A motor's brake sits ahead of the stator, but its two leads, each 1.2 across, leave at the rear. This part carries them past the stack and holds their plug. Datum: the stack's front face; radii from the shaft axis.

- Stack: 120 long, with a notch in its back 6.1 wide, floor at radius 49.7. The case lies at radius 52.
- Plastic end rings, radius 49.6, stand 14 mm off both ends. A circuit board reaches 1.6 beyond the rear one, and the leads must clear its edge.
- Plug: 8 wide, 4 thick, 9 long, centred at radius 45, its back 23 mm ahead of the datum. The brake's socket slides onto its front end from ahead, unseen, and pushes it rearward. The plug is glued to this part, and this part to both end rings.
- A disc of radius 39 turns beside the plug.

It runs at up to 140 °C. We build 400 a year.

Only 2.3 mm lies between notch floor and case, so the duct is a shallow channel, 2.2 high and 5 wide, open outward. The case closes it. Walls of 1 mm leave 3 by 1.2 inside: the two leads lie side by side.

It is 169.5 long. The rear end stands open 6 mm beyond the circuit board, so the leads never touch its edge.

At the front the body deepens to radius 47, where its underside is the seat for the plug. Behind the plug two cheeks go down to radius 43, the plug's full thickness, and take the push of the socket. The leads rise between them. The cheeks stay 4 mm outside the turning disc.

Only glue keeps the plug from dropping or shifting sideways. The duct is also 1.1 mm narrower than its notch, so a jig must hold the plug in line with the middle of the notch while the glue sets, or the socket can miss it.

PPS-GF40 stands the heat. Every hollow opens along one direction with 1° of draft, so a plain two-plate mould makes it.

The part in build123d (millimetres):

```python
"""Lead duct. x along the stator from its front face, z outward from the floor of its notch. It keeps the brake's leads off the sheets' edges,
the armature and the winding board, and holds their plug in the way of the brake's socket."""

from build123d import *

BREAK = 0.5
BRAKE_SOCKET_R, BRAKE_SOCKET_Z, BRAKE_PLUG_IN = 45, 58, 4  # each _Z counts from the motor's flange face, 86 ahead of the stack; the plug goes 4 into the socket
STACK_Z = 86
NOTCH_FLOOR = 49.7
INSULATOR_H = 14
DUCT_W, DUCT_H, DUCT_WALL, DUCT_END_Z, DUCT_DRAFT = 5, 2.2, 1, 228, 1
PLUG_T = 4
PLUG_L = 9
CUT = Mode.SUBTRACT


def duct_steps(inside):
    """The lead duct's outside, or its hollow, in three depths from its open side: channel, seat for the plug, cheeks behind the plug."""
    nose, plug_back, back, end = (z - STACK_Z for z in (BRAKE_SOCKET_Z + BREAK, BRAKE_SOCKET_Z + PLUG_L - BRAKE_PLUG_IN, STACK_Z - INSULATOR_H, DUCT_END_Z))
    seat = DUCT_H + NOTCH_FLOOR - BRAKE_SOCKET_R - PLUG_T / 2
    steps = [(nose, end, DUCT_H), (nose, back, seat), (plug_back, back, seat + PLUG_T)]
    if inside:
        steps = [(nose + DUCT_WALL, end + DUCT_WALL, DUCT_H - DUCT_WALL), (nose + DUCT_WALL, back - DUCT_WALL, seat - DUCT_WALL), (plug_back - BREAK, back - DUCT_WALL, seat + PLUG_T)]
    with BuildPart(mode=Mode.PRIVATE) as body:
        for x0, x1, depth in steps:
            with BuildSketch(Plane(((x0 + x1) / 2, 0, DUCT_H), z_dir=(0, 0, -1), x_dir=(1, 0, 0))):
                Rectangle(x1 - x0, DUCT_W - 2 * DUCT_WALL * inside)
            extrude(amount=depth, taper=DUCT_DRAFT)
    return body.part


outside, hollow = duct_steps(False), duct_steps(True)
with BuildPart() as duct:
    add(outside)
    add(hollow, mode=CUT)

result = duct.part
```
